Near the tip of each fork of a 3,000 kg pallet truck, a rocker swings down to lift the load. This is the pin it turns on.

Measured across the fork from its centre line: the tip casting has a wall on each side from 69.5 to 82.5 mm, with a 20 mm bore. The rocker's two dry bushes, 20 mm bore, reach from 53.5 to 68.5 mm on each side. Pallets slide past the outer faces, so nothing may stand out there. A 5 mm hole comes down through each wall, 76 mm from the centre line, for a spring pin that can lock the pin in place.

The rocker loads the pin with 49 kN, half on each side, and swings 66° at every lift. Floor dust gets in, and there is no grease. 240 a year.

Each side takes 24.5 kN from bush to wall. If the force acts at the quarter points next to the 1 mm gap, the lever is about 8 mm: 24.5 × 8 = 196 Nm, or 250 MPa in a 20 mm pin. Mild steel S235 would yield, and its soft surface would wear in dusty dry bushes. Shafting bought already hardened answers both, and stays straight since it needs no heat treatment afterwards.

The shape is then very plain. The pin is 19.94 mm in diameter, for 0.06 mm of play. Hardened shafting is sold ground to 20 h6, so about 0.05 mm must still be ground off its diameter. It is 165 mm long, so its ends are flush with the casting's outer faces. A 1 mm chamfer at each end leads it through the bushes.

One 5 mm cross hole, 6.5 mm from an end, meets the hole in the wall. It takes a carbide drill, as the shafting's skin has about 60 HRC. The spring pin there stops the pin from turning or wandering, so all the swing takes place in the bushes. One hole is enough, as either wall can take the lock.

CAD program (FreeCAD, mm):

```python
"""Rocker pin."""

import FreeCAD as App
import Part
from FreeCAD import Vector

FORK_W = 165
TIP_WALL = 13
PIN_D = 20
PIN_PLAY = 0.06
CROSS_PIN = FORK_W / 2 - TIP_WALL / 2

part = Part.makeCylinder((PIN_D - PIN_PLAY) / 2, FORK_W, Vector(0, 0, -FORK_W / 2))
part = part.makeChamfer(1, [e for e in part.Edges if isinstance(e.Curve, Part.Circle)])
part = part.cut(Part.makeCylinder(5 / 2, PIN_D, Vector(0, -PIN_D / 2, CROSS_PIN), Vector(0, 1, 0)))

result = part
Part.show(result)
```
